- Lifts the loose lid off a heated laboratory bath and sets it back, with one hand.
- The lid is 0.91 mm stainless sheet, flat on top, 172 mm wide and 135 mm deep. From its centre, two 3.4 mm holes lie at x = ±58 mm on the middle line. Both can be reached from below.
- Lid, seal and handle together weigh about 0.25 kg, so the pull is about 2.5 N.
- The bath reaches 100 °C. The lid gets as hot, and its underside is wet with water or glycol vapour.
- Nothing limits the height above the lid.
- 2,000 a year.

Heat matters more than strength here: the lid pulls with only 2.5 N, but its steel can be at 100 °C. I mould the handle in glass-filled PA6, which conducts far less heat than metal and stays stiff at that temperature.

An arch 136 mm long and 40 mm high leaves an opening 100 mm wide and 35.5 mm high in the middle, so four fingers fit without touching the lid. The arch is 4.5 mm thick at its crown and thickens toward the legs. Outer edges are rounded to 3 mm for the hand.

The handle is cored from below to walls of about 3 mm, as solid legs 18 mm square would sink and cool slowly. All upright faces have draft.

Each foot has a blind 2.5 mm hole, 14 mm deep, over the lid's hole. A 2.9 mm tapping screw from below cuts its own thread there, and as the hole is blind, no vapour rises through the handle.

The model, in FreeCAD:

```python
"""Lid handle."""

import math

import FreeCAD as App
import Part
from FreeCAD import Vector

SIDES = (1, -1)
PILOT = {2.9: 2.3, 3.5: 2.7, 4.2: 3.3}
DRAFT = 1
ROOT = 0.7
SLOPE = math.tan(math.radians(DRAFT))
HANDLE_SPAN, HANDLE_GAP, HANDLE_H, HANDLE_W, HANDLE_SCREW_X, HANDLE_TOE, HANDLE_HEEL = 136, 100, 40, 18, 58, 5.5, 12
HANDLE_CROWN, HANDLE_BLEND, HANDLE_EDGE, HANDLE_LIP = 4.5, 8, 3, 1
HANDLE_WALL, HANDLE_WEB, HANDLE_ROOT, HANDLE_BOSS, HANDLE_HOLE = 3, 2.5, 0.5, 5.8, 14
HANDLE_SCREWS = [(s * HANDLE_SCREW_X, 0) for s in SIDES]


def tapers(points, d0, d1, z0, z1):
    """Drafted pins, d0 across at z0 and d1 at z1."""
    return [Part.makeCone(d0 / 2, d1 / 2, z1 - z0, Vector(x, y, z0)) for x, y in points]


def cored(points, d, depth):
    """Blind holes left by core pins, which have half a degree of draft and rounded ends."""
    pin = Part.makeCone(d / 2, (d - depth * SLOPE) / 2, depth)
    pin = pin.makeFillet(ROOT, [e for e in pin.Edges if e.BoundBox.ZMin > depth / 2])
    return [pin.translated(Vector(x, y, 0)) for x, y in points]


def outline(points):
    """A face through points."""
    return Part.Face(Part.makePolygon(points + points[:1]))


def extrude_both(face, way):
    """A face extruded that way and as far the other way."""
    return face.translated(way * -1).extrude(way * 2)


def middle(edge):
    first, last = edge.ParameterRange
    return edge.valueAt((first + last) / 2)


def in_order(edges):
    """Edges sorted by place, so that a fillet always starts at the same one."""
    return sorted(edges, key=lambda edge: [round(v, 2) for v in middle(edge)])


def corners(part):
    """The edges at which a part's faces meet at more than 45 degrees."""
    found = []
    for edge in part.Edges:
        point = middle(edge)
        faces = part.ancestorsOfType(edge, Part.Face)
        ways = [face.normalAt(*face.Surface.parameter(point)) for face in faces]
        if ways[0].getAngle(ways[-1]) > math.radians(45):
            found.append(edge)
    return in_order(found)


def raised_corners(part):
    """The corners that do not lie on z = 0."""
    return [edge for edge in corners(part) if middle(edge).z > 0.1]


def bow(span, knee, height, grow=0):
    """An arch on two drafted legs, grown all round but for its base."""
    x = span / 2
    half, rise = x - knee * SLOPE, height - knee
    radius = (half**2 + rise**2) / (2 * rise)
    hub = Vector(0, 0, height - radius)

    # the blend between leg and arch, found from the leg's normal and direction
    cos, sin = math.cos(math.radians(DRAFT)), math.sin(math.radians(DRAFT))
    out, up = Vector(cos, 0, sin), Vector(-sin, 0, cos)
    reach = (x - hub.z * SLOPE) * cos - HANDLE_BLEND
    centre = hub + out * reach + up * math.sqrt((radius - HANDLE_BLEND)**2 - reach**2)
    spoke = (centre - hub).normalize()
    between = (out + spoke).normalize()

    right = [Vector(x + grow / cos, 0, 0)]
    right += [centre + way * (HANDLE_BLEND + grow) for way in (out, between, spoke)]
    left = [Vector(-p.x, 0, p.z) for p in right]
    curves = [
        Part.LineSegment(left[0], right[0]),
        Part.LineSegment(right[0], right[1]),
        Part.Arc(right[1], right[2], right[3]),
        Part.Arc(right[3], Vector(0, 0, height + grow), left[3]),
        Part.Arc(left[3], left[2], left[1]),
        Part.LineSegment(left[1], left[0]),
    ]
    return Part.Face(Part.Wire([curve.toShape() for curve in curves]))


def handle_form(inset):
    """The handle's outside, or the room inside its wall."""
    y, top = HANDLE_W / 2 - inset, HANDLE_H + 1
    form = extrude_both(bow(HANDLE_SPAN, HANDLE_TOE, HANDLE_H, -inset), Vector(0, HANDLE_W, 0))
    section = outline([Vector(0, -y, 0), Vector(0, y, 0), Vector(0, y - top * SLOPE, top), Vector(0, top * SLOPE - y, top)])
    return form.common(extrude_both(section, Vector(HANDLE_SPAN, 0, 0))).removeSplitter()


def finger_room():
    return extrude_both(bow(HANDLE_GAP, HANDLE_HEEL, HANDLE_H - HANDLE_CROWN), Vector(0, HANDLE_SPAN, 0))


gap = HANDLE_GAP / 2
web = [(gap, 0), (gap + HANDLE_WEB, 0), (gap + HANDLE_WEB + HANDLE_H * SLOPE / 2, HANDLE_H), (gap - HANDLE_H * SLOPE, HANDLE_H)]

handle = handle_form(0)
handle = handle.makeFillet(HANDLE_EDGE, raised_corners(handle))
handle = handle.cut(finger_room()).removeSplitter()
handle = handle.makeFillet(HANDLE_LIP, raised_corners(handle))

# the arch is cored from below to an even wall
hollow = handle_form(HANDLE_WALL)
for s in SIDES:
    hollow = hollow.cut(extrude_both(outline([Vector(s * x, 0, z) for x, z in web]), Vector(0, HANDLE_W, 0)))
hollow = hollow.cut(tapers(HANDLE_SCREWS, HANDLE_BOSS, HANDLE_BOSS + HANDLE_H * SLOPE, 0, HANDLE_H)).removeSplitter()
hollow = hollow.makeFillet(HANDLE_ROOT, raised_corners(hollow))

handle = handle.cut(hollow.Solids).removeSplitter()
handle = handle.cut(cored(HANDLE_SCREWS, PILOT[2.9] + 0.2, HANDLE_HOLE)).removeSplitter()

result = handle
Part.show(result)
```
